- Spacer that lets a screw lock a suspension arm rigidly to a cheek plate.
- The cheek's inner face and the arm's near face are parallel, 18.65 mm apart when the arm is in its middle plane. Until the screw is tight, the arm can be shifted 0.5 mm either way along its hinge pin.
- An M10 screw goes through an 11 mm hole in the cheek, through the spacer, and into a thread in the arm.
- Tightened fully, the screw clamps with up to 30 kN.
- The spacer is slipped in by hand from the side before the screw is driven.
- Dry indoor use; the joint is opened only for service.
- 2,000 pieces a year.

The clamping force decides the diameter. The spacer bears on the cheek outside an 11 mm hole. With a 20 mm outside diameter that leaves 219 mm², and 30 kN presses it with 137 MPa. S235 takes this. A 16 mm sleeve would leave 106 mm² and reach 283 MPa, above yield.

The 10.5 mm bore passes the screw and keeps the sleeve nearly central on it. The length is 18.65 mm, so the arm stays in its plane when the screw is tight. To slip the sleeve in, the loose arm is pushed aside, which opens the gap to 19.15 mm. Both ends must be square.

It is drilled and parted from bright bar, whose outside needs no cut, and then faced to length. Tumbling takes off the burrs, and zinc plating protects it.

The part in FreeCAD (millimetres):

```python
"""Lock sleeve."""

import FreeCAD as App
import Part
from FreeCAD import Vector

T13 = 12.7
SWING_GAP = 50
LOCK_SLEEVE = (SWING_GAP - T13) / 2


def make_ring(inner, outer, length):
    ring = Part.makeCylinder(outer / 2, length)
    return ring.cut(Part.makeCylinder(inner / 2, length))


result = make_ring(10.5, 20, LOCK_SLEEVE)
Part.show(result)
```
